The rear of a robot's spring drum needs a lid that can hold the springs in whenever the rod is unhooked; a piston of 270 mm then rests on the lid with 47 kN. The drum has a flat rim of 338 mm diameter, a register bore of 296 mm, 8 mm deep, and twelve M8 threads on a 315 mm circle. In work the piston's rear face comes to 4 mm inside the rim's plane, and the 56 mm rod stands 8 mm out of the piston's face. On the lid, 30 mm behind the rim, sits an end cap with a 170 mm flange, a 110 mm spigot 5 mm long and eight M6 screws on a 152 mm circle. The surroundings are dusty. Annual quantity: 1,500.

Shared by twelve M8 screws, 47 kN is 3.9 kN each, well below their preload. The piston's edge bears only 22.5 mm inside the screw circle, so the rim bends little.

Whoever undoes these screws while the rod is unhooked lets lid and piston fly off under that load, and nothing in the lid's form warns of it. So I put a warning label of 25 x 50 mm on the slope between cap and screws, which is straight for 31 mm. It reads: "47 kN spring load. Take off the cap and hold the piston down with a press before undoing the lid screws." The press reaches the piston through the middle bore. The label is of printed polyester under a clear film, so that dust wipes off, and is stuck on after painting with a thick adhesive made for rough castings.

I cast the lid in ductile iron as a dished ring. The rim is 16 mm thick, and the middle rises to the cap's face at 30 mm, with 22 to 24 mm of metal over most of its width. That form draws easily from a sand mould.

A spigot of 295.8 mm, 5 mm deep, centres the lid in the drum. It is a ring, 276 mm wide inside at its mouth, so the piston can enter it. The bore in the middle lets the rod's end pass, and its outer 8 mm are machined to 110 mm for the cap.

The screw seats are sunk 6 mm into the rim. Besides them, only the seam, the cap's face, its register and the holes are machined.

CAD program (CadQuery, mm):

```python
"""Balancer lid."""

import cadquery as cq

STOCK = 3  # machining allowance on castings
MILLED_PLAY = 0.2
DRILL_POINT = 0.3  # length of a 118 degree point, in diameters

DRUM_RIM = 169
LID_RIM = 16
LID_TOP = 30


def revolved(profile):
    """A profile of (radius, height), revolved about the Z axis."""
    return cq.Workplane("XZ").polyline(profile).close().revolve(360, (0, 0, 0), (0, 1, 0))


def cast_balancer_lid():
    body = revolved([
        (52, 8), (132, 4), (138, -5), (151, -5), (152, -STOCK), (DRUM_RIM + 1, -STOCK),
        (DRUM_RIM, LID_RIM), (142, LID_RIM + 2), (128, LID_TOP - 4),
        (92, LID_TOP - 2), (88, LID_TOP + STOCK), (51, LID_TOP + STOCK),
    ])
    for rim, radius in ((132, 6), (DRUM_RIM, 6), (142, 10), (128, 20)):
        body = body.edges("%CIRCLE").filter(lambda e: abs(e.radius() - rim) < 0.01).fillet(radius)
    return body


# The lid screws hold back 47 kN of spring load: a warning label of 25 x 50 is stuck on the slope between them and the cap
lid_screws = cq.Workplane("XY").polarArray(157.5, 15, 360, 12)
cap_screws = cq.Workplane("XY").polarArray(76, 22.5, 360, 8)

seam = cq.Workplane("XY", origin=(0, 0, -5)).circle(370 / 2).circle((296 - MILLED_PLAY) / 2).extrude(5)
cap_face = cq.Workplane("XY", origin=(0, 0, LID_TOP)).circle(200 / 2).extrude(STOCK)
cap_register = revolved([
    (0, LID_TOP), (56, LID_TOP), (55, LID_TOP - 1), (55, LID_TOP - 8), (0, LID_TOP - 8),
])

# screw hole, milled seat and the chamfer of its edge
screw_seat = revolved([
    (0, -STOCK), (4.5, -STOCK), (4.5, LID_RIM - 6), (8, LID_RIM - 6),
    (8, LID_RIM), (10, LID_RIM + 2), (0, LID_RIM + 2),
]).val()

# M6 thread, 13 deep, in a drilled hole of 5
tapped_hole = revolved([
    (0, LID_TOP), (3, LID_TOP), (3, LID_TOP - 13), (2.5, LID_TOP - 13),
    (2.5, LID_TOP - 16), (0, LID_TOP - 16 - DRILL_POINT * 5),
]).val()

result = (
    cast_balancer_lid()
    .cut(seam)
    .cut(cap_face)
    .cut(cap_register)
    .cut(lid_screws.eachpoint(lambda loc: screw_seat.moved(loc)))
    .cut(cap_screws.eachpoint(lambda loc: tapped_hole.moved(loc)))
)
```
